Air that has cooled the electronics of a clean-room control cabinet, about 100 m³/h, leaves through a window 304 mm wide and 204 mm high, low in the cabinet's left wall. The window needs a cover on the outside that lets this air out with little resistance and keeps fingers from reaching in; the wall has four M4 threads for it, 162 mm to each side of the window's centre and 112 mm above and below. It is vacuumed and wiped in service, and 150 covers are needed a year.

A flat plate with many small slots passes the air and stops a finger. I make it from 2 mm DC01 steel on a turret punch, because the 250 slots are all alike and one stock punch makes them, with no tool to pay for. Powder coating protects the punched edges and stands wiping.

Each slot is 25 x 4 mm with round ends, too narrow for a finger. Together they open 250 x 96.6 mm² = 241 cm², so 100 m³/h leaves at about 1.2 m/s. The webs between rows are 4 mm, two sheet thicknesses, and those between slot ends 5 mm.

The slot field measures 295 x 196 mm and lies wholly inside the window, so the wall blocks no slot. The plate is 340 x 240 mm and laps the wall by 18 mm all round, which gives room for the four 4.5 mm screw holes. Its corners are rounded to 5 mm so they don't catch a wiping cloth.

The model, in CadQuery:

```python
"""Vent panel."""

import cadquery as cq

T = 2
CLEAR_M4 = 4.5
VENT_SLOT, VENT_PITCH, VENT_R = (25, 4), (30, 8), 5
VENT = (340, 240)
VENT_SCREWS = (324, 224)
VENT_COUNT = (10, 25)

result = (
    cq.Workplane("XY")
    .box(*VENT, T, centered=(True, True, False))
    .edges("|Z")
    .fillet(VENT_R)
    .faces(">Z")
    .workplane()
    .rarray(*VENT_PITCH, *VENT_COUNT)
    .slot2D(*VENT_SLOT)
    .cutThruAll()
    .faces(">Z")
    .workplane()
    .rarray(*VENT_SCREWS, 2, 2)
    .hole(CLEAR_M4)
)
```
